- Joins a blood line to a tube holder and carries the cannula that pierces the sample tubes.
- Datum: the end face of the holder's neck, 7.3 mm across; plus runs into the holder.
- Line: a female luer to ISO 80369-7 (4.29 at its mouth, 6 % taper), with its mouth at −9.2 when wedged. Male side: 3.97 at the tip, at least 7.5 long.
- Holder: 5 mm internal thread, pitch 1.5, one start, from 0 to 5. Tightened with about 100 N·mm against the face.
- Cannula: steel, 0.8 outside, 0.6 bore, from 0 to 23, glued; about 8 N of push.
- Rubber sleeve over the cannula: 1.85 bore, 3.5 mm foot that seats at 5.6; must seal and stay on.
- Fingers hold the part while the holder is turned.
- Blood inside; ethylene oxide. 5 million a year.

One moulding does four jobs in line: cone, collar, thread and barb. Polystyrene is clear and stiff, and keeps a taper true.

The cone starts at −14.7 with 3.97 mm and is free for 9.1 mm, up to the ribs. It is drawn along the axis, so it has no seam. Two jaws form only the collar, thread and barb.

The 7.2 mm collar takes the holder's face. Six ribs in front of it, 6.3 mm across, give the fingers a hold.

Behind the thread the body drops to a 3.5 mm shoulder for the sleeve's foot. The barb is 2.2 mm with a 2.5 mm crest, so it stretches the 1.85 mm sleeve and holds it.

The cannula's seat runs the full 7.6 mm from the barb's end to the datum. It narrows from 0.96 to 0.86 mm to centre the tube, and ends in a ledge that takes the piercing push. A glue well opens at its mouth. The throat behind the ledge is 0.6 mm, the same as the cannula's bore.

The model, in build123d:

```python
"""Adapter."""

from build123d import *

WELL_L, WELL_FLARE, SEAT_PLAY, THROAT_L = 0.8, 0.6, (0.16, 0.06), 0.4  # the cannula's seat
BLEND = 0.3  # corner radius of the mouldings
LUER_TAPER = 0.06
MALE_TIP_D = 3.97
LUER_IN = 5.5
MOUTH_X = -9.2
MALE_TIP = MOUTH_X - LUER_IN
COLLAR_D, COLLAR_T, RIB_D, RIB_L, RIB_T, RIB_RAMP, RIBS = 7.2, 0.9, 6.3, 4.7, 0.8, 0.6, 6
THREAD_D = 5
THREAD_L = 5.6
BARB_D, BARB_CREST, BARB_TIP, BARB_L, BARB_RAMP, ADAPTER_BORE = 2.2, 2.5, 2, 2, 0.9, (2.4, 2.1)
CANNULA_D = 0.8
CANNULA_WALL = 0.1
CANNULA_X = (0, 23)
FOOT_D = 3.5
BARB_END = THREAD_L + BARB_L
NECK_L = 5


def turned(profile, mode=Mode.ADD):
    """Revolves a row of (x, diameter) points about X; a third number rounds that corner."""
    with BuildSketch(mode=Mode.PRIVATE) as outline:
        Polygon((profile[0][0], 0), *[(x, d / 2) for x, d, *_ in profile], (profile[-1][0], 0), align=None)
        for x, d, radius in (point for point in profile if len(point) == 3):
            fillet(outline.vertices().sort_by_distance((x, d / 2, 0))[0], radius)
    return revolve(outline.sketch, Axis.X, mode=mode)


def cannula_seat(mouth, floor, d, wall):
    """A glue well, a seat that narrows to centre the cannula's butt, a ledge that stops it, and a throat as wide as its bore."""
    return [(mouth, d + WELL_FLARE), (mouth - WELL_L, d + SEAT_PLAY[0]), (floor, d + SEAT_PLAY[1]),
            (floor, d - 2 * wall), (floor - THROAT_L, d - 2 * wall)]


def adapter_bore():
    """The seat of the rear cannula, and the blood channel."""
    seat = cannula_seat(BARB_END, CANNULA_X[0], CANNULA_D, CANNULA_WALL)
    return [*seat, (seat[-1][0] - COLLAR_T, ADAPTER_BORE[1]), (MALE_TIP, ADAPTER_BORE[0])]


root, rib_end = MALE_TIP_D + LUER_TAPER * (-COLLAR_T - MALE_TIP), -COLLAR_T - RIB_L
with BuildPart() as adapter:
    # Male luer, collar, thread and barb
    turned([(MALE_TIP, MALE_TIP_D), (-COLLAR_T, root, BLEND), (-COLLAR_T, COLLAR_D), (0, COLLAR_D), (0, THREAD_D),
            (NECK_L, THREAD_D), (THREAD_L, FOOT_D), (THREAD_L, BARB_D), (BARB_END - BARB_RAMP, BARB_D),
            (BARB_END - BARB_RAMP, BARB_CREST), (BARB_END, BARB_TIP)])
    # Ribs to turn it by
    for k in range(RIBS):
        with BuildSketch(Plane.XY.rotated((360 / RIBS * k, 0, 0))):
            Polygon((-COLLAR_T, MALE_TIP_D / 2), (-COLLAR_T, RIB_D / 2), (rib_end + RIB_RAMP, RIB_D / 2 - 0.1), (rib_end, MALE_TIP_D / 2), align=None)
        extrude(amount=RIB_T / 2, both=True)
    turned(adapter_bore(), Mode.SUBTRACT)

result = adapter.part
```
